The lower arm of our desk lamp is a bent acrylic strip, 46 mm wide and 8 mm thick, and it is too limp. I want one slim black part on its outer face that stiffens it at least fivefold and hides the lamp's wire.

Measure from the bend. The outer face turns 103.5° there at 24 mm radius. A flat runs 165 mm down to the shoulder curl, and another 193 mm up to the elbow curl. The wire has to swing free near the joints, so end at least 45 mm short of the shoulder curl and 30 mm short of the elbow curl. At the back stop the base passes 13.8 mm from the lower flat; stay within 10 mm of the face.

The wire is a flat twin, 3 x 1.5 mm. Bending reaches about 2 N m at the bend and never goes away. Hands touch the part. Indoors, 10 to 35 °C; 100 a year.

A lasting 2 N m makes acrylic creep, so the stiffener has to be metal. Aluminium, 10 mm wide and 5 mm high, adds little weight. Bonded to the strip, its middle lies about 6.7 mm from the strip's, and the pair is nearly eight times as stiff as bare acrylic.

The 5052 alloy bends well. A flat strip is laser-cut and bent to 24 mm inside radius to match the face. It ends 55 mm short of the shoulder curl and 41 mm short of the elbow curl.

A groove, 4 mm wide and 2.5 mm deep, is milled in the face towards the arm. It takes the twin wire with room to spare, and leaves a 3 mm land on each side for adhesive. The wire must be laid in first and can't be changed later.

Hands meet the outside, so its long edges have 2 mm radii and its ends are rounded to 4.5 mm. Black anodising gives the colour.

CAD program (OpenSCAD, mm):

```openscad
// Cable channel, drawn in its place on the arm: x to the rear, y up, z across the lamp.
// The origin is on the shoulder joint's axis, at the middle of the arm's width; the centre of the arm's bend lies at x 91.7, y 148.2.

$fn = 192;
eps = 0.01;

SHEET = 8;
SHOULDER_SEAT = 64;  // inside the curls
SHOULDER_CURL = (SHOULDER_SEAT + SHEET) / 2;  // radius of the strip's middle line round the joint
LOWER_LEG = 165;
LOWER_LEG_ANGLE = 39.5;
UPPER_LEG = 193;
UPPER_LEG_ANGLE = 143;
KNEE = 16 + SHEET / 2;
CHANNEL_WIDTH = 10;
CHANNEL_HEIGHT = 5;
CHANNEL_END_RADIUS = 4.5;
CHANNEL_EDGE_RADIUS = 2;
CHANNEL_START = 55;  // short of the two curls
CHANNEL_END = 41;
GROOVE_WIDTH = 4;  // for the wire
GROOVE_DEPTH = 2.5;
CHANNEL_OFFSET = (SHEET + CHANNEL_HEIGHT) / 2;

BEND_RADIUS = KNEE + CHANNEL_OFFSET;
BEND_CENTRE = polar(SHOULDER_CURL + KNEE, LOWER_LEG_ANGLE + 90) + polar(LOWER_LEG, LOWER_LEG_ANGLE);

function polar(length, angle) = length * [cos(angle), sin(angle)];

// Across the channel: x away from the arm, y over the width.
module section() {
    difference() {
        hull() {
            translate([-CHANNEL_HEIGHT / 2, -CHANNEL_WIDTH / 2])
                square([CHANNEL_HEIGHT - CHANNEL_EDGE_RADIUS, CHANNEL_WIDTH]);
            for (side = [-1, 1])
                translate([CHANNEL_HEIGHT / 2 - CHANNEL_EDGE_RADIUS, side * (CHANNEL_WIDTH / 2 - CHANNEL_EDGE_RADIUS)])
                    circle(CHANNEL_EDGE_RADIUS);
        }
        translate([-CHANNEL_HEIGHT / 2 - eps, -GROOVE_WIDTH / 2])
            square([GROOVE_DEPTH + eps, GROOVE_WIDTH]);
    }
}

// The face of a leg, with its rounded end at the top.
module leg_face(length) {
    hull() {
        translate([-CHANNEL_WIDTH / 2, -2 * eps])
            square([CHANNEL_WIDTH, length / 2]);
        for (side = [-1, 1])
            translate([side * (CHANNEL_WIDTH / 2 - CHANNEL_END_RADIUS), length - CHANNEL_END_RADIUS])
                circle(CHANNEL_END_RADIUS);
    }
}

// A straight leg, which rises from the bend along z.
module leg(length) {
    intersection() {
        translate([0, 0, -eps])
            linear_extrude(length + 1)
                section();
        rotate([90, 0, 90])
            linear_extrude(2 * CHANNEL_HEIGHT, center = true)
                leg_face(length);
    }
}

translate(BEND_CENTRE) {
    rotate(LOWER_LEG_ANGLE - 90) {
        translate([BEND_RADIUS, 0, 0])
            rotate([90, 0, 0])
                leg(LOWER_LEG - CHANNEL_START);
        rotate_extrude(angle = UPPER_LEG_ANGLE - LOWER_LEG_ANGLE)
            translate([BEND_RADIUS, 0])
                section();
    }
    rotate(UPPER_LEG_ANGLE - 90)
        translate([BEND_RADIUS, 0, 0])
            rotate([-90, 0, 0])
                leg(UPPER_LEG - CHANNEL_END);
}
```
